Oil and coolant splash the rear of a rotary encoder, and this part has to keep them off its electronics to IP65. It butts on a 68 mm rim (the datum) and slides over a spigot of 65.3 mm for the first 6 mm and 64.3 mm up to 23 mm, where a 1.5 mm O-ring sits in a groove with a 62 mm root, 10 to 12.1 mm from the rim; three M2.5 countersunk screws enter the spigot radially at 3 mm, 120° apart. Inside, a 63 mm circuit board ends at 34.6 mm and needs 16 mm behind it for a plug and a loop of wires, and an M12 cable gland goes through on the axis. The machine leaves 80 mm across and 70 mm of length, and 1,500 are made a year.

A deep cup with a thin wall, 1,500 a year: turned from solid bar, more than four fifths of the metal would become chips. I spin it from 5052 sheet, 2 mm thick, with a 3 mm inside corner, and then bore the open end and drill the holes. It is 68 mm across and 53 long, which leaves 16.4 mm behind the board. The gland stands 21 mm beyond the end, though, and so reaches 74 mm from the rim, 4 mm more than the machine leaves. The cover can lose only 0.4 mm, and sinking the gland 4 mm into its end would leave 12.4 mm behind the board, so I ask the machine's designer for a slot 20 mm wide, from one edge to just past the axis, through whatever stands behind the cover. The cable has to pass there anyway, and is laid in from the side, because the terminal board soldered to its far end is 52 mm wide and wouldn't go through a round hole of that size. The last 4 mm of the gland then stand in the slot; without it the encoder doesn't fit.

The O-ring must not be dragged over the screw holes. It stands 65 mm across in its groove, so the first 6.5 mm are bored to 65.4, and the holes lie there. A 14° cone then leads the ring into a 64.4 mm seat, where the cord has 1.2 mm of room and is squeezed 20%.

The wall at the mouth is 1.3 mm, which still takes a countersink round the 2.7 mm holes, though the screw heads stand slightly proud. The end has a 12.2 mm hole for the gland. Paint finishes the outside, and the bored seat is masked.

The model, in build123d:

```python
"""Cover, built along z: its mouth butts on the rim at z = 12, and its closed end points to +z."""

from build123d import *

BREAK = 0.3  # broken edges
BODY_D = 68
COVER_Z = 12
COVER_SCREW_Z, COVER_SCREW_ANGLE = 15, 90
M25_CLEAR = 2.7
COVER_L = 53
COVER_T, COVER_R = 2, 3  # wall and inside corner
MOUTH_D, MOUTH_L = 65.4, 6.5  # fits the spigot, and is wider than the O-ring stands
SEAT_D, SEAT_L, SEAT_LEAD = 64.4, 24, 2  # seats the O-ring behind a 14 degree cone
COVER_SINK = 4.5
COVER_END = COVER_Z + COVER_L
GLAND_HOLE = 12.2


def radial(diameter):
    """The three places of the cover screws, z pointing outward."""
    return [Rot(0, 0, COVER_SCREW_ANGLE + 120 * i) * Pos(diameter / 2, 0, COVER_SCREW_Z) * Rot(0, 90, 0) for i in range(3)]


def corners(sketch, *points):
    return [sketch.vertices().sort_by_distance((r, z, 0))[0] for r, z in points]


inside, mouth, seat, cone, step = BODY_D / 2 - COVER_T, MOUTH_D / 2, SEAT_D / 2, COVER_Z + MOUTH_L, COVER_Z + SEAT_L
with BuildPart() as cover:
    with BuildSketch(Plane.XZ) as section:
        Polygon((mouth, COVER_Z), (BODY_D / 2, COVER_Z), (BODY_D / 2, COVER_END), (GLAND_HOLE / 2, COVER_END), (GLAND_HOLE / 2, COVER_END - COVER_T),
                (inside, COVER_END - COVER_T), (inside, step + SEAT_LEAD), (seat, step), (seat, cone + SEAT_LEAD), (mouth, cone), align=None)
        chamfer(corners(section, (mouth, COVER_Z)), BREAK)
        fillet(corners(section, (inside, COVER_END - COVER_T)), COVER_R)
        fillet(corners(section, (BODY_D / 2, COVER_END)), COVER_R + COVER_T)
    revolve(axis=Axis.Z)
    with Locations(*radial(BODY_D)):
        Cylinder(M25_CLEAR / 2, 4 * COVER_T, mode=Mode.SUBTRACT)
        Cone(0, COVER_SINK, COVER_SINK, mode=Mode.SUBTRACT)  # 90 degree countersink

result = cover.part
```
